A small drone has four ducted rotors. This part surrounds one propeller, carries its motor and joins both to the base plate. Heights in mm from the plate's top face.
- Plate: 1.6 thick, edge 19.9 from the rotor axis, with three ears of 2.3 radius that reach inward round 1.6 holes at 18.8 radius, at −60, 0 and 60°. M1.4×3 screws come from below.
- Motor: foot 9.6 across, three M1.4 threads 2 deep on a 6.6 circle. A 2.9 clip and the shaft stand out below the foot.
- Blade tips: 20.04 radius, 9.9 to 11.3 above the motor's foot.
- Motor wires leave sideways at +60 or −60°.
- The ground is 18.6 below the face.
- Thrust, with margin, 0.7 N; 50 N inward at 180°; 8 N upward there.
- Light, and free to the air. One shape for all corners, 1,200 a year.

A stiff, thin ring calls for metal. Aluminium 7075-T6 is turned as one dish, so motor seat and bore share an axis, and then the windows are milled.

The bore is 41.8 mm, 0.86 mm clear of the tips, and the wall 0.6 mm. The motor seat hangs 6.3 mm below the plate's face, which brings the tips inside a band only 5.5 mm high.

Three spokes, 1.2 mm wide, stand at 0 and ±120° and leave ±60° free for the wires. Under thrust each carries 0.23 N over 10.7 mm, about 8 MPa. A flange stiffens the band's foot.

The lugs are 1.5 mm thick, so the screws hold over 1.4 mm, more than four turns. With 8 N on the far edge, the two outer screws share 8 × 43/12.1 = 28 N. The 50 N blow lands between two spokes, the weakest place, and is to be tested.

The part in CadQuery (millimetres):

```python
"""Guard."""

import math
import cadquery as cq

M14_CLEAR = 1.6
RING_D, RING_BORE, RING_H, RING_EDGE = 43, 41.8, 5.5, 0.15
FLANGE_R, SHELF_R, SHELF_T = 20.2, 16.3, 1.5
LUG_CIRCLE, LUG_R, LUG_ANGLES = 18.8, 1.5, (-60, 0, 60)
SPOKES, SPOKE_W, SPOKE_BLEND, WINDOW_R = 3, 1.2, 3, 1.2
HUB_R, HUB_TOP, HUB_SEAT, HUB_FOOT = 5.6, -5.9, -6.3, -7.5
SEAT_D, CLIP_HOLE = 9.7, 3.6
MOTOR_PCD, MOTOR_THREAD = 6.6, 1.4  # the three-hole foot of whoop motors


def polar(r, angle, centre=(0, 0)):
    return centre[0] + r * math.cos(math.radians(angle)), centre[1] + r * math.sin(math.radians(angle))


def belt(circles):
    """The closed line drawn taut, anticlockwise, along circles (x, y, r); a negative r is a hollow curve."""
    def heading(a, b):
        lean = (b[2] - a[2]) / math.dist(a[:2], b[:2])
        return math.degrees(math.atan2(b[1] - a[1], b[0] - a[0]) - math.asin(round(lean) if abs(lean) > 1 - 1e-9 else lean))

    line = cq.Workplane("XY")
    for before, here, after in zip(circles[-1:] + circles, circles, circles[1:] + circles[:1]):
        come, go, sense = heading(before, here), heading(here, after), math.copysign(1, here[2])
        middle = come + sense * (sense * (go - come) % 360) / 2
        start, via, end = (polar(here[2], a - 90, here) for a in (come, middle, go))
        line = line.moveTo(*start).threePointArc(via, end)
        if math.dist(end, onward := polar(after[2], go - 90, after)) > 1e-5:
            line = line.lineTo(*onward)
    return line.close()


def spread(r_one, r_two, apart):
    """The angle at a centre between two points at those radii that lie so far apart."""
    return math.degrees(math.acos((r_one ** 2 + r_two ** 2 - apart ** 2) / (2 * r_one * r_two)))


def guard_window(start, with_lug):
    """The opening between the spoke at that angle and the next."""
    pitch, blend_r, root_r = 360 / SPOKES, FLANGE_R - SPOKE_BLEND, HUB_R + WINDOW_R
    outer = math.degrees(math.asin((SPOKE_W / 2 + SPOKE_BLEND) / blend_r))
    inner = math.degrees(math.asin((SPOKE_W / 2 + WINDOW_R) / root_r))
    middle, aside = start + pitch / 2, spread(LUG_CIRCLE, FLANGE_R - WINDOW_R, LUG_R + WINDOW_R)
    lug = [(*polar(FLANGE_R - WINDOW_R, middle - aside), WINDOW_R), (*polar(LUG_CIRCLE, middle), -LUG_R), (*polar(FLANGE_R - WINDOW_R, middle + aside), WINDOW_R), (0, 0, FLANGE_R)]
    return belt([(*polar(root_r, start + inner), WINDOW_R), (*polar(blend_r, start + outer), SPOKE_BLEND), (0, 0, FLANGE_R), *lug * with_lug,
                 (*polar(blend_r, start + pitch - outer), SPOKE_BLEND), (*polar(root_r, start + pitch - inner), WINDOW_R), (0, 0, -HUB_R)])


guard = (
    cq.Workplane("XZ")
    .polyline([(CLIP_HOLE / 2, HUB_FOOT), (HUB_R, HUB_FOOT), (SHELF_R, 0), (RING_D / 2, 0), (RING_D / 2, RING_H), (RING_BORE / 2, RING_H), (RING_BORE / 2, SHELF_T),
               (SHELF_R, SHELF_T), (HUB_R, HUB_TOP), (SEAT_D / 2, HUB_TOP), (SEAT_D / 2, HUB_SEAT), (CLIP_HOLE / 2, HUB_SEAT)])
    .close()
    .revolve(360, (0, 0), (0, 1))
    .edges(cq.selectors.RadiusNthSelector(-1))
    .chamfer(RING_EDGE)
)
for k in range(SPOKES):
    guard = guard.cut(guard_window(k * 360 / SPOKES, k != 1).extrude(-HUB_FOOT + 1, both=True))

guard = (
    guard.copyWorkplane(cq.Workplane("XY", origin=(0, 0, RING_H)))
    .polarArray(MOTOR_PCD / 2, 0, 360, 3)
    .hole(M14_CLEAR)
    .pushPoints([polar(LUG_CIRCLE, angle) for angle in LUG_ANGLES])
    .hole(MOTOR_THREAD)  # M1.4
)

result = guard
```
